One fan in a window cleaning robot sucks air from the rooms round two gear drives. Design the cover of those rooms. Origin midway between the discs, z from the glass; drives and rooms repeat after a half turn.

- Room wall: top at z 26, under a foam seal squeezed to 1.4 mm. Each room has radius 33.5 about (0, 75) and reaches x 51.8, y 22 to 113; the corner between these two limits is cut off by 7.2 in x and 10.5 in y, to clear the robot's shell. A duct, x ±25.5, joins them.
- Drives reach z 42.6; motors, x 23.4 to 51.2, y 24 to 82, reach 47.9.
- Screw bosses: (-34.4, 94.9), (-11, 113.2), (58.2, 74) and their twins.
- Impeller eye: 21.4 mm bore from z 30, at the origin.
- Fan housing: 59.4 mm bore; screws at radius 35.5, at 70, 125, 250 and 305°.
- Main board: z 50.5, screws (±15, ±51); guide holes, 2.5 mm, at (9, 52) and (-9, -52); pressure port, 3 mm, at (0, 50), from the sensor's face at z 47.3 down to z 43, sealed by a foam ring round it, 9 mm across and 3 mm thick before it is squeezed.
- Lamp board: z 48.5, screws (±15, 83).
- Suction 2.8 kPa; 50,000 a year.

This cover is a lid, an air inlet and a frame for two boards. One ABS moulding keeps all of these in register.

- A 1.8 mm flange at z 27.4 follows the room wall and presses the foam.
- Two hoods rise from it, only as high as the drives need: 43.2 mm inside over the gears and 48.4 mm over the motors, about 0.5 mm clear.
- The inlet is an 18 mm nozzle with a flared mouth. It reaches 1.6 mm into the impeller's eye with 0.5 mm round it, so little air leaks back.
- Two low arcs centre the fan housing with 0.15 mm to spare.
- The boards' bosses are blind, so their screws open no leak.
- The pressure port has its own pad and hole. Two pointed pilots guide the main board before the port arrives.

Everything draws in one direction, with rounded roots where hoods and bosses stand.

The part in build123d (millimetres):

```python
"""Plenum cover."""

import functools
from math import cos, radians, sin, tan
from build123d import *

DISC_Y = 75
ROOT_R = 0.9
RIB_R = 0.5
CLEAR_D = 3.2
SMALL_BOSS_D = 4.8
SMALL_PILOT_D = 1.75
PLENUM_R, DUCT_X, HOOD_X0, HOOD_X1, HOOD_Y0, HOOD_Y1 = 33.5, 25.5, 21.7, 51.8, 22.2, 113.4
HOOD_CUT = (7.2, 10.5)  # the corner that clears the shell
COVER_T = 1.8
COVER_Z = 27.4
HOOD_Z = 45
MOTOR_HOOD_Z = 50.2
DECK_Z = COVER_Z + COVER_T
COVER_SCREWS = [(k * x, k * y) for k in (1, -1) for x, y in ((-34.4, 94.9), (-11, 113.2), (58.2, 74))]
SENSOR_AT = (0, 50)
PORT_D = 3
SENSOR_PAD_D = 9
SENSOR_PAD_Z = HOOD_Z + 0.3
INLET_D = 18
SHROUD_Z = (32.2, 33.8)
FAN_R = 31.5
FAN_WALL = 1.8
FAN_FEET_R = 35.5
FAN_FEET = (70, 125, 250, 305)
MAIN_BOARD_Z = 50.5
MAIN_BOARD_SCREWS = [(x, y) for x in (-15, 15) for y in (-51, 51)]
MAIN_BOARD_PILOTS, PILOT_Z = [(9, 52), (-9, -52)], 55.5
LAMP_BOARD_Z = 48.5
LAMP_BOARD_Y = 84
LAMP_BOARD_SCREWS = [(-15, -1), (15, -1)]
HALF_TURN = Rot(0, 0, 180)


def slope(angle):
    return tan(radians(angle))


def polar(r, angle):
    return r * cos(radians(angle)), r * sin(radians(angle))


def both(shape):
    """The shape and its twin at the other end of the body."""
    return [shape, HALF_TURN * shape]


def drafted(sketch, z0, z1, draft=1.0):
    """The sketch carried from z0 up or down to z1, narrowing by the draft."""
    solid = Solid.extrude((Pos(0, 0, z0) * sketch).face(), (0, 0, z1 - z0))
    sides = [f for f in solid.faces() if f.bounding_box().size.Z > 1e-3]
    return solid.draft(sides, Plane.XY.offset(z0), draft if z1 > z0 else -draft) if draft else solid


def peg(at, d, z0, z1, draft=0.5):
    """A round boss or core pin, d across at z0, narrowing toward z1."""
    axis, length = Plane((*at, z0), x_dir=(1, 0, 0), z_dir=(0, 0, z1 - z0)), abs(z1 - z0)
    return Solid.make_cone(d / 2, d / 2 - length * slope(draft), length, axis) if draft else Solid.make_cylinder(d / 2, length, axis)


def boss(at, d, tip, root, draft=0.6):
    """A round boss, d across at its tip, which blends into the face that it stands on."""
    r, sunk = d / 2 + abs(tip - root) * slope(draft), root + (0.5 if tip < root else -0.5)
    return Pos(*at) * turned((0, tip), (d / 2, tip), (r, root, RIB_R), (r + RIB_R + 0.1, root), (r + RIB_R + 0.1, sunk), (0, sunk))


def level(edges, z):
    """The edges that lie at that height."""
    return [e for e in edges if all(abs((e @ t).Z - z) < 1e-3 for t in (0, 0.5, 1))]


def patch(x0, x1, y0, y1, r=0.0):
    with BuildSketch() as plan:
        with Locations(((x0 + x1) / 2, (y0 + y1) / 2)):
            RectangleRounded(x1 - x0, y1 - y0, r) if r else Rectangle(x1 - x0, y1 - y0)
    return plan.sketch


def profile(*points):
    """A section (r, z) to revolve; a third number rounds that corner."""
    with BuildSketch() as section:
        Polygon(*(p[:2] for p in points), align=None)
        for r, z, radius in (p for p in points if len(p) == 3):
            fillet(section.vertices().sort_by_distance((r, z, 0))[0], radius)
    return Plane.XZ * section.sketch


def turned(*points):
    return Solid.revolve(profile(*points).face(), 360, Axis.Z)


def grown(sketch, amount):
    """An outline of lines and arcs, moved out by the amount."""
    edges = sketch.face().outer_wire().offset_2d(amount).edges()
    return Face(Wire([e if e.geom_type == GeomType.LINE else Edge.make_three_point_arc(e @ 0, e @ 0.5, e @ 1) for e in edges]))


def rounded_top(solid, r):
    return solid.fillet(r, solid.faces().sort_by(Axis.Z)[-1].outer_wire().edges())


def corners(plan):
    """The vertices at which the outline isn't smooth."""
    ends = [(e @ t, e % t) for e in plan.edges() for t in (0, 1)]
    ways = lambda v: [way for p, way in ends if (p - Vector(v)).length < 1e-4]
    return [v for v in plan.vertices() if abs(ways(v)[0].dot(ways(v)[1])) < 0.999]


def lamp_screws():
    return [(x, LAMP_BOARD_Y + y) for x, y in LAMP_BOARD_SCREWS]


def hood_plan():
    """Room round the upper gear case."""
    with BuildSketch() as plan:
        Polygon((0, 60), (HOOD_X1, 60), (HOOD_X1, HOOD_Y1 - HOOD_CUT[1]), (HOOD_X1 - HOOD_CUT[0], HOOD_Y1), (0, HOOD_Y1), align=None)
        fillet([v for v in plan.vertices() if v.X < 1 or v.Y < DISC_Y], 12)
        with Locations((0, DISC_Y)):
            Circle(PLENUM_R)
        fillet(corners(plan), 4)
    return plan.sketch


def motor_plan(more=0.0):
    """Room round the upper motor."""
    return patch(HOOD_X0 - more, HOOD_X1 + more, HOOD_Y0 - more, DISC_Y + 15 + more, 8.5 + more)


@functools.cache
def plenum_plan():
    """Both drive rooms and the duct between them."""
    with BuildSketch() as plan:
        add(both(hood_plan()) + both(motor_plan()))
        Rectangle(2 * DUCT_X, 2 * DISC_Y)
        fillet(corners(plan), 4)
    return plan.sketch


def fan_feet():
    return [polar(FAN_FEET_R, a) for a in FAN_FEET]


def hood(more, z0, lower, r):
    """The hood over the upper drive, higher over its motor; more moves its sides from its inside to its outside, and lower its roof from its outside to its inside."""
    low = rounded_top(drafted(grown(hood_plan(), more) if more else hood_plan(), z0, HOOD_Z - lower), r)
    high = rounded_top(drafted(motor_plan(more + 0.2), z0, MOTOR_HOOD_Z - lower), r + 0.5)
    whole = low + high
    return whole.fillet(ROOT_R, level(new_edges(low, high, combined=whole), HOOD_Z)) if more else whole


with BuildPart() as cover:
    with BuildSketch(Plane.XY.offset(COVER_Z)) as plan:
        add(grown(plenum_plan(), 3))
        with Locations(*COVER_SCREWS):
            Circle(4)
        fillet(corners(plan), 2)
    extrude(amount=COVER_T)
    add(both(hood(COVER_T, COVER_Z, 0, 3)))
    fillet(level(cover.edges(Select.NEW), DECK_Z), ROOT_R)
    add(both(hood(0, COVER_Z, COVER_T, 1.2)), mode=Mode.SUBTRACT)
    add([boss(at, SMALL_BOSS_D, MAIN_BOARD_Z, HOOD_Z) for at in MAIN_BOARD_SCREWS])
    add([peg(at, SMALL_PILOT_D + 0.05, MAIN_BOARD_Z, HOOD_Z - 0.2) for at in MAIN_BOARD_SCREWS], mode=Mode.SUBTRACT)
    # pointed pilots, which catch the main board before the sensor's port meets its hole
    add([Pos(*at) * turned((0, HOOD_Z), (1.25, HOOD_Z), (1.1, PILOT_Z - 1.2), (0.5, PILOT_Z), (0, PILOT_Z)) for at in MAIN_BOARD_PILOTS])
    add(peg(SENSOR_AT, SENSOR_PAD_D, HOOD_Z, SENSOR_PAD_Z, 10))
    add([peg(SENSOR_AT, PORT_D + 1.1, SENSOR_PAD_Z, HOOD_Z - COVER_T), peg(SENSOR_AT, PORT_D + 1.7, SENSOR_PAD_Z, HOOD_Z - 0.1, 45)],
        mode=Mode.SUBTRACT)
    # blind bosses of the lamp board, which reach through the hood
    for at in lamp_screws():
        add([boss(at, SMALL_BOSS_D, LAMP_BOARD_Z, HOOD_Z), peg(at, SMALL_BOSS_D, HOOD_Z - COVER_T, LAMP_BOARD_Z - 6.6, 2)])
        add(peg(at, SMALL_PILOT_D + 0.05, LAMP_BOARD_Z, LAMP_BOARD_Z - 5.5), mode=Mode.SUBTRACT)
    # spigot that centres the fan on its inlet
    r = FAN_R - FAN_WALL - 0.15
    spigot = profile((r - 1.2, DECK_Z), (r, DECK_Z), (r - 0.02, DECK_Z + 0.7), (r - 0.3, DECK_Z + 1.2), (r - 1.15, DECK_Z + 1.2))
    add(both(Solid.revolve(Rot(0, 0, 55) * spigot.face(), 85, Axis.Z)))
    # the fan's inlet
    add(peg((0, 0), INLET_D + 2.4, DECK_Z, SHROUD_Z[0] - 0.6, 1))
    add(turned((0, COVER_Z), (INLET_D / 2 + 1.2, COVER_Z), (INLET_D / 2 + 0.05, COVER_Z + 1.4),
               (INLET_D / 2, SHROUD_Z[0]), (0, SHROUD_Z[0])), mode=Mode.SUBTRACT)
    add([peg(at, CLEAR_D, COVER_Z, DECK_Z, 0) for at in COVER_SCREWS + fan_feet()], mode=Mode.SUBTRACT)

result = cover.part
```
